A rubber buffer under a coil cart is screwed to an upright post, and the post needs support from behind. Design that support.

Measure from the top of the post's back face, inward along the cart and down. The post is 120 wide, 40 thick and 270 tall, and hangs from a cross flange whose centre is 20 inward. The next cross flange is centred 620 inward at the same height. Both are 150 wide. The buffer pushes inward 195 below the flanges. At the cart's driven end a shaft coupling turns right under the support: it is 276 across, with its axis 520 inward and 210 down, and the support must not touch it.

Worst case: the loaded cart runs into its end stop at full speed. That is 3.4 kJ a buffer; over 110 mm of squeeze the force rises to about 62 kN.

The support stands upright, in line with the track. All parts there are welded steel, painted together. Four to a cart, 160 a year.

At the flange the push makes 62 kN x 195 mm = 12.1 kN m. The post alone, 120 x 40, would see 380 MPa and bend. A brace that reaches the second cross flange turns the moment into a pair of forces 600 apart, about 20 kN each.

So it is one plate of S355, 20 thick and 670 long, welded to the post and both flanges. At the post it is 250 deep, which takes it 55 past the buffer's axis. It tapers to 60 as the moment falls, and stays 60 deep along the last 180, which reach under the second flange. That clears the coupling by 11, so the plate can't be made much deeper there.

The weakest section is where the taper ends: 20.2 kN x 130 mm on 60 x 20 gives 220 MPa. S355 carries that in a rare collision; S235 would be close to yielding. The plate is flat, with straight cuts only.

The part in build123d (millimetres):

```python
"""Buffer brace, drawn lying flat: x runs inward from the post's back face, y up from the post's top, and z across the track."""

from build123d import *

DECK_TOP = 670
EDGE_DEPTH = 210
PLATE = 20
EDGE_Z = DECK_TOP - EDGE_DEPTH
POST_Z = 190
BRACE_L, BRACE_TOE, BRACE_RUN = 670, 60, 490


def outline(points):
    with BuildSketch() as sketch:
        with BuildLine():
            Polyline(*points, close=True)
        make_face()
    return sketch.sketch


POST_L = EDGE_Z - POST_Z

heel = POST_L - PLATE
with BuildPart() as part:
    extrude(outline([(0, 0), (0, -heel), (BRACE_TOE, -heel), (BRACE_RUN, -BRACE_TOE), (BRACE_L, -BRACE_TOE), (BRACE_L, 0)]), PLATE / 2, both=True)

result = part.part
```
